Every line from the cabinet enters our robot at the back of its cast base, through an opening of 300 × 130 mm. Design the plate that closes it and carries the connections.

From the opening's centre, the base has six M6 threads at x = −110, 0 and 110 and y = ±78 mm. Its machined face is 354 × 184 mm. A 2 mm rubber gasket goes between.

The plate has to hold:
- two rectangular connectors with bodies of 33 × 80 mm, flanges of 44 × 114, and four M4 screws each on 32 × 103
- a bulkhead air fitting, M20 × 1.5, 24 mm across flats
- a signal socket, M16 × 1.5, 20 across flats
- a battery lid of 136 × 126 mm, with four M6 screws on 118 × 108; the 90 × 80 mm board on its back must pass through

Fitters work from outside only. Dusty hall, forklifts about. 300 a year.

Since nobody can hold a nut behind the plate, everything screws into the plate itself. That sets its thickness: 6.35 mm gives over six turns of M6 and four of the M20 × 1.5 fitting. It also takes a knock.

The outline is 350 × 180 mm, which overlaps the opening by 25 mm all round for the gasket. From left to right come the two connectors, in cut-outs of 35 × 82 mm, then air fitting and signal socket one above the other, then the battery window. That window is 100 × 90 mm, so the board passes with 5 mm all round and the lid still has an 18 mm rim to seal on. In this order no flange or hexagon touches its neighbour, and every body falls within the opening.

A flat plate of S235 needs no tool of its own. The laser cuts the outline, windows and clearance holes, and the threads are drilled and tapped. The edges are broken on both sides so that paint holds on them.

The plate has an earth point of its own. One connector brings in the motors' power at 400 V, while paint and gasket part the plate from the earthed base, so without it a loose wire behind the plate could make it live. It is a tapped M6 hole at x = −15, y = 0, between air fitting and signal socket, with the back kept free of paint for 16 mm across. An M6 × 8 screw with a toothed washer, driven from behind before the plate goes on, holds a 6 mm² lead from the power connector's earth contact there.

CAD program (OpenSCAD, mm):

```openscad
// Connector plate.

$fn = 96;

CLEAR_6 = 6.6;
PANEL_W = 350;
PANEL_H = 180;
PANEL_T = 6.35;
LID_W = 136;  // the battery lid
LID_H = 126;
LID_RIM = 18;
AIR_THREAD = 20;
TOOL_THREAD = 16;

PANEL_SCREWS = [for (x = [-110, 0, 110], y = [-78, 78]) [x, y]];

// rectangular connectors, size 16B
SOCKET_AT = [-122, -60];
SOCKET_CUTOUT = [35, 82];
SOCKET_SCREWS = [32, 103];
// for the gripper: thread, place in the connector plate
FEEDS = [
    [AIR_THREAD, [-15, -28]],
    [TOOL_THREAD, [-15, 28]],
];
BOARD_AT = 75;
PANEL_EARTH = [-15, 0];  // takes the earth lead's screw from behind; the back stays free of paint there, 16 across
SOCKET_HOLES = [for (i = [1, -1], j = [1, -1]) [i * SOCKET_SCREWS[0] / 2, j * SOCKET_SCREWS[1] / 2]];
LID_SCREWS = [for (i = [1, -1], j = [1, -1]) [i * (LID_W - LID_RIM) / 2, j * (LID_H - LID_RIM) / 2]];
PANEL_CORNER = 8;

module rounded_rectangle(size, r) {
    offset(r = r)
        square([size[0] - 2 * r, size[1] - 2 * r], center = true);
}

module holes(points, d) {
    for (point = points)
        translate(point)
            circle(d = d);
}

module lid_blank(wide, high, screws) {
    difference() {
        rounded_rectangle([wide, high], PANEL_CORNER);
        holes(screws, CLEAR_6);
    }
}

module battery_window() {
    rounded_rectangle([LID_W - 2 * LID_RIM, LID_H - 2 * LID_RIM], 4);
}

module connector_plate_blank() {
    difference() {
        lid_blank(PANEL_W, PANEL_H, PANEL_SCREWS);
        translate([BOARD_AT, 0])
            battery_window();
        for (at = SOCKET_AT)
            translate([at, 0])
                rounded_rectangle(SOCKET_CUTOUT, 2);
    }
}

module panel_threads() {
    for (at = SOCKET_AT)
        translate([at, 0])
            holes(SOCKET_HOLES, 4);
    translate([BOARD_AT, 0])
        holes(LID_SCREWS, 6);
    holes([PANEL_EARTH], 6);
    for (feed = FEEDS)
        holes([feed[1]], feed[0]);
}

linear_extrude(height = PANEL_T)
    difference() {
        connector_plate_blank();
        panel_threads();
    }
```
